A crawler's drum is made in two printed nylon halves. Design the internal ring that joins them.

1. Each half has a bore of 114 mm, 17 mm deep from the seam, in a wall 5 mm thick.
2. Each half has four radial countersunk holes for M3 x 12 screws, 90 degrees apart and 6 mm from the seam. The two halves' holes line up across the seam. The screws reach 7.3 mm inside the bore's surface.
3. The seam is also bonded with epoxy, which needs about 0.1 mm of gap.
4. Loads at the seam: 20 N m bending, 11.3 N m torque.
5. The drum works in sewage at up to 5 m depth and is stored at up to 60 °C. No water may enter along the screws.
6. A 10 mm way along the axis must stay open for a tool. Foam fills the rest.
7. 120 rings a year.

Metal would be strong enough but would not grow with the nylon. Over 114 mm and 40 K, aluminium and nylon part by about 0.35 mm, which would work the glue loose. ABS expands nearly as nylon does and bonds well with epoxy. I turn the ring from tube.

It is 113.8 mm outside, for the 0.1 mm glue gap, and 32 mm long, so each half overlaps it by 16 mm. Bending puts about 20,000 / (π x 57² x 16) = 0.12 MPa on the glue. Chamfers of 1 mm at both ends lead it in without scraping the epoxy off.

The ends are only 2.9 mm thick. Over the middle 18 mm a rib thickens the wall to 10.6 mm, for the M3 threads. Their holes end 1.9 mm short of the inside, so no screw opens a path for water. The centre stays open at 92.6 mm.

The part in CadQuery (millimetres):

```python
"""Seam ring."""

import cadquery as cq

PITCH = {3: 0.5}
CORE_R = 62
SEAM_R = 57
BOND = 0.2
SEAM_HALF, SEAM_BORE, SEAM_RIB = 16, 108, (46.3, 9)
SCREW_D, SCREW_LENGTH, SCREW_GRIP = 3, 12, 4.9


def thread(level, points, d, depth):
    """Tapped holes, and the core drill's run beyond the thread."""
    pitch = PITCH[d]
    mouth = cq.Workplane("YZ", origin=(level, 0, 0)).pushPoints(points)
    tapped = mouth.circle(d / 2).extrude(-depth)
    core = mouth.circle((d - pitch) / 2).extrude(-(depth + 1.6 * pitch), combine=False)
    return tapped.union(core)


def make_seam_ring():
    r, inner, (rib, half) = SEAM_R - BOND / 2, SEAM_BORE / 2, SEAM_RIB
    ring = (
        cq.Workplane("XZ")
        .polyline([
            (inner, -SEAM_HALF),
            (r - 1, -SEAM_HALF),
            (r, -SEAM_HALF + 1),
            (r, SEAM_HALF - 1),
            (r - 1, SEAM_HALF),
            (inner, SEAM_HALF),
            (inner, half),
            (rib, half),
            (rib, -half),
            (inner, -half),
        ])
        .close()
        .revolve(360, (0, 0, 0), (0, 1, 0))
    )
    depth = 0.3 + SCREW_LENGTH - SCREW_GRIP + 1.5 * PITCH[SCREW_D]
    holes = thread(CORE_R - SCREW_GRIP, [(0, 6), (0, -6)], SCREW_D, depth)
    for a in range(45, 360, 90):
        ring = ring.cut(holes.rotate((0, 0, 0), (0, 0, 1), a))
    return ring


result = make_seam_ring()
```
